The holder of a drop-out fuse swings on this part and is lifted off it with a hook stick. Sizes are from the pivot axis: "up" along the insulator, "in" toward its axis.

- Steel tongue: 26 wide, 8 thick, lower face 42 up; M10 bolt 74 in.
- Holder: stubs 13.9 across and 68 over their ends; between them a body 56.5 wide with two cams of 17.5 radius.
- Open, the holder must lift out upward and then outward. Closed, an arc's recoil of about 420 N upward (estimated) mustn't unseat it.
- Lower contact: a strip 57 wide, narrowed to 36 from 56 in to its end, whose upper face lies 36 up, held by four 4 mm rivets at 35 and 45 in, 21 either side of centre. It passes the current straight to its terminal, also 36 wide, which the M10 bolt clamps under its narrow end.
- A 27 mm middle passage, from 39 in outward, stays free for the holder's moving parts.
- Outdoors, 20,000 a year.

The part needn't carry current, so it can be bare brass, which doesn't rust at the pivot. Its two cheeks, web, pockets and ribs suit a gravity die casting with 1.5° of draft outside. The room between the cheeks has no draft, so a sand core forms it.

The cheeks stand 58 apart, 0.75 mm clear of the holder on each side. Each has a pocket 14.3 wide that opens upward, with a horn outside it, so weight seats the stubs and a lift frees them. Recoil would also lift them. Against that, a shoulder inside each cheek stands 1 mm off the cam; the cams strike it before the stubs can leave.

The web is 6 mm thick where the contact sits, on a raised seat that is milled flat, and 4.5 elsewhere. Two ribs on the foot, 26.4 apart and 4 high, straddle the tongue, so one bolt is enough. A rib along the outside stiffens each 4 mm cheek. The pockets and back are milled, and the holes drilled.

The part in FreeCAD (millimetres):

```python
"""Hinge. The origin is on the pivot axis, midway between the cheeks; x runs up along the insulator, y along the pivot and z outward.

PIVOT, INSERT_X and BOLT_Z are measured from the insulator's middle.
"""

from math import atan2, cos, pi, radians, sin, tan

import FreeCAD as App
import Part
from FreeCAD import Vector

DRAFT = 1.5
STOCK = 1
CAST_FILLET = 1.5
STRIP_CORNER = 3
BOLT_HOLE, BOLT_Z = 11, 74  # ISO 273 clearance for M10
INSERT_X = 135
TONGUE_T = 8
TONGUE_W = 26
PIVOT = (-185, 148)
HINGE_BACK = -INSERT_X - TONGUE_T - PIVOT[0]
HINGE_HALF, HINGE_GAP, WEB_T, WEB_TOP = 33, 58, 6, -28
FOOT_TOP, FOOT_END, FOOT_HALF, FOOT_GAP = -60, -85, 24.5, 41
PAD_H, PAD_HALF, PAD_FROM = 1.5, 25.5, -52  # the lower contact's milled seat stands above the cored floor
KEY_H, KEY_GAP = 4, TONGUE_W + 0.4  # two ribs on the foot straddle the tongue
NOTCH_W, NOTCH_Z = 27, -39  # room for the holder's moving parts
SHOULDER, SHOULDER_T, SHOULDER_H = ((13.2, -16), (28, -18)), 4.5, 5  # 1 clear of the cams: they take recoil and lock the stubs in over the last 60 degrees
POCKET_W, POCKET_ANGLE, POCKET_L = 14.3, -45, 8
CAST_BACK = HINGE_BACK + 2 * STOCK
CHEEK = [(HINGE_BACK + KEY_H, FOOT_END, 0), (HINGE_BACK + KEY_H, FOOT_TOP, 0),  # x, z, radius
         (CAST_BACK, FOOT_TOP + 6, 0), (CAST_BACK, -14, 3), (3.5, -11.5, 10),
         (-7.5, 0, 5), (0, 7.5, 5), (6.5, 1.5, 1.5), (14, 8.5, 4),  # pocket and nib
         (32, 8.5, 2.5), (32, 15, 2.5), (-21.5, 17, 7), (-24, 1, 10), (23, -52, 20), (32, FOOT_END, 0)]
CHEEK_RIB, CHEEK_RIB_R = ((-10, -4), (33, -52)), 2.2

BRACKET_W = 36
RIVET_HOLE = 4.1
RIVETS = [(y, z) for y in (-21, 21) for z in (-45, -35)]
WEB_X = HINGE_BACK - WEB_T


def rounded(corners):
    """A closed wire through corners (point, radius)."""
    ends, arcs = [], []
    for i, (point, radius) in enumerate(corners):
        if not radius:
            ends.append((point, point))
            arcs.append(None)
            continue
        back = (corners[i - 1][0] - point).normalize()
        ahead = (corners[(i + 1) % len(corners)][0] - point).normalize()
        half = back.getAngle(ahead) / 2
        start = point + back * (radius / tan(half))
        end = point + ahead * (radius / tan(half))
        middle = point + (back + ahead).normalize() * (radius / sin(half) - radius)
        ends.append((start, end))
        arcs.append(Part.Arc(start, middle, end).toShape())
    edges = []
    for i, arc in enumerate(arcs):
        if arc:
            edges.append(arc)
        edges.append(Part.LineSegment(ends[i][1], ends[(i + 1) % len(ends)][0]).toShape())
    return Part.Wire(edges)


def inset(corners, distance):
    """Anticlockwise corners (x, z, radius) with every side moved inwards."""
    moved = []
    for i, (x, z, radius) in enumerate(corners):
        x0, z0, _ = corners[i - 1]
        x1, z1, _ = corners[(i + 1) % len(corners)]
        a, b = atan2(z - z0, x - x0), atan2(z1 - z, x1 - x)
        scale = distance / (1 + cos(b - a))
        if radius:
            radius += -distance if sin(b - a) > 0 else distance
        moved.append((x - scale * (sin(a) + sin(b)), z + scale * (cos(a) + cos(b)), radius))
    return moved


def slot(start, end, radius, y):
    """Outline of a slot round two centres (x, z), at height y."""
    a, b = Vector(start[0], y, start[1]), Vector(end[0], y, end[1])
    along = (b - a).normalize() * radius
    across = along.cross(Vector(0, 1, 0))
    return Part.Wire([
        Part.LineSegment(a + across, b + across).toShape(),
        Part.Arc(b + across, b + along, b - across).toShape(),
        Part.LineSegment(b - across, a - across).toShape(),
        Part.Arc(a - across, a - along, a + across).toShape(),
    ])


def hinge_outside():
    """The hinge as the two halves of its die form it."""
    drafted = inset(CHEEK, HINGE_HALF * tan(radians(DRAFT)))
    half = Part.makeLoft([
        rounded([(Vector(x, 0, z), r) for x, z, r in CHEEK]),
        rounded([(Vector(x, HINGE_HALF, z), r) for x, z, r in drafted]),
    ], True, True)

    foot_side = Part.Face(Part.makePolygon([
        Vector(0, HINGE_HALF, FOOT_TOP), Vector(0, FOOT_HALF, FOOT_END),
        Vector(0, HINGE_HALF, FOOT_END), Vector(0, HINGE_HALF, FOOT_TOP),
    ]))
    half = half.cut(foot_side.extrude(Vector(HINGE_BACK + KEY_H, 0, 0)))

    rib_r = CHEEK_RIB_R + 0.3
    rib = Part.makeLoft([
        slot(*CHEEK_RIB, rib_r, HINGE_HALF),
        slot(*CHEEK_RIB, rib_r - CHEEK_RIB_R * tan(radians(25)), HINGE_HALF + CHEEK_RIB_R),
    ], True, True)
    half = half.fuse(rib).removeSplitter()

    crest = max(half.Faces, key=lambda f: f.CenterOfMass.y)
    cheek = next(f for f in half.Faces if abs(f.CenterOfMass.y - HINGE_HALF) < 1e-3)
    rib_foot = [e for w in cheek.Wires if not w.isSame(cheek.OuterWire) for e in w.Edges]
    half = half.makeFillet(CAST_FILLET, crest.Edges + rib_foot)

    return half.fuse(half.mirror(Vector(0, 0, 0), Vector(0, 1, 0))).removeSplitter()


def hinge_room():
    """The room between the cheeks and along the foot, round the contact's seat and the recoil shoulders."""
    far, floor = 60, WEB_X + PAD_H
    low = 2 * FOOT_END - PAD_FROM

    between = [(-far, FOOT_TOP + 3, 0), (floor, FOOT_TOP + 3, 3), (floor, WEB_TOP, 0),
               (far, WEB_TOP, 0), (far, far / 2, 0), (-far, far / 2, 0)]
    wire = rounded([(Vector(x, -HINGE_GAP / 2, z), r) for x, z, r in between])
    room = Part.Face(wire).extrude(Vector(0, HINGE_GAP, 0))

    foot = [(floor - far, -FOOT_GAP / 2), (floor, -FOOT_GAP / 2), (floor, FOOT_GAP / 2), (floor - far, FOOT_GAP / 2)]
    wire = rounded([(Vector(x, y, low), CAST_FILLET) for x, y in foot])
    room = room.fuse(Part.Face(wire).extrude(Vector(0, 0, PAD_FROM - low)))

    pad = [(BRACKET_W / 2, low, 0), (BRACKET_W / 2, PAD_FROM, 2), (PAD_HALF, PAD_FROM, 3), (PAD_HALF, WEB_TOP, 0)]
    pad += [(-y, z, r) for y, z, r in reversed(pad)]
    wire = rounded([(Vector(floor, y, z), r) for y, z, r in pad])
    room = room.cut(Part.Face(wire).extrude(Vector(-PAD_H, 0, 0)))

    notch = [(-NOTCH_W / 2, NOTCH_Z), (NOTCH_W / 2, NOTCH_Z), (NOTCH_W / 2, NOTCH_Z + far), (-NOTCH_W / 2, NOTCH_Z + far)]
    wire = rounded([(Vector(0, y, z), STRIP_CORNER) for y, z in notch])
    room = room.fuse(Part.Face(wire).extrude(Vector(far, 0, 0)))

    for side in (1, -1):
        wire = slot(*SHOULDER, SHOULDER_T / 2, side * HINGE_GAP / 2)
        room = room.cut(Part.Face(wire).extrude(Vector(0, -side * SHOULDER_H, 0)))
    return room.removeSplitter()


hinge = hinge_outside().cut(hinge_room())

hinge = hinge.cut(Part.makeBox(2 * KEY_H, 4 * HINGE_HALF, -2 * FOOT_TOP, Vector(HINGE_BACK, -2 * HINGE_HALF, FOOT_TOP)))
hinge = hinge.cut(Part.makeBox(2 * KEY_H, KEY_GAP, -2 * FOOT_END, Vector(HINGE_BACK, -KEY_GAP / 2, 1.5 * FOOT_END)))

pocket_end = (POCKET_L * cos(radians(POCKET_ANGLE)), POCKET_L * sin(radians(POCKET_ANGLE)))
pocket = Part.Face(slot((0, 0), pocket_end, POCKET_W / 2, -2 * HINGE_HALF))
hinge = hinge.cut(pocket.extrude(Vector(0, 4 * HINGE_HALF, 0)))

hinge = hinge.cut(Part.makeCylinder(BOLT_HOLE / 2, WEB_T, Vector(WEB_X, 0, BOLT_Z - PIVOT[1]), Vector(1, 0, 0)))
for y, z in RIVETS:
    hinge = hinge.cut(Part.makeCylinder(RIVET_HOLE / 2, WEB_T, Vector(WEB_X, y, z), Vector(1, 0, 0)))

result = hinge.removeSplitter()
Part.show(result)
```
